Keep a keyed wheel on the end of its shaft. The hub's boss is 52 mm across with a 30 mm bore, and its face lies 8 mm inside the wheel's outer face. The shaft ends 0.5 mm short of the boss's face and has an M8 thread in its centre, 16 deep. The hub's keyway is 8 wide and reaches 18.3 mm from the axis; the key must not work its way out.

A moving skirt passes 3.6 mm outside the wheel, so nothing may stand proud of the wheel's outer face, including the screw. Scrubbing on the rail can push the wheel off with 1.3 kN. It runs in a dusty hall and is taken off whenever a tyre is changed. Yearly quantity: 600.

All the room is a recess 8 mm deep, so the washer is 7.5 thick and swallows its screw. An M8 countersunk head is 18 across, and its cone goes 4.5 deep, which leaves 3 mm of full plate under it.

At 42 mm diameter it bears on a 6 mm ring of the hub round the bore, and it covers the keyway with 2 to spare even at its corners, so it holds the key as well. The shaft stops short, so the screw clamps the hub and not the shaft. Spread over the ring, 1.3 kN is about 2 MPa.

I turn it from C45 bar and zinc plate it. The outer edge has a 1 mm chamfer.

The part in CadQuery (millimetres):

```python
"""Wheel washer."""

import cadquery as cq

LEAD_IN = 1
WASHER_D = 42
WASHER_T = 7.5
CLEAR = {2.5: 2.9, 3: 3.4, 4: 4.5, 5: 5.5, 6: 6.6, 8: 9, 10: 11}
SUNK_HEAD = 2.24

washer = (
    cq.Workplane("XY")
    .circle(WASHER_D / 2)
    .extrude(WASHER_T)
    .faces(">Z")
    .edges()
    .chamfer(LEAD_IN)
    .faces(">Z")
    .workplane()
    .cskHole(CLEAR[8], SUNK_HEAD * 8, 90)
)

result = washer
```
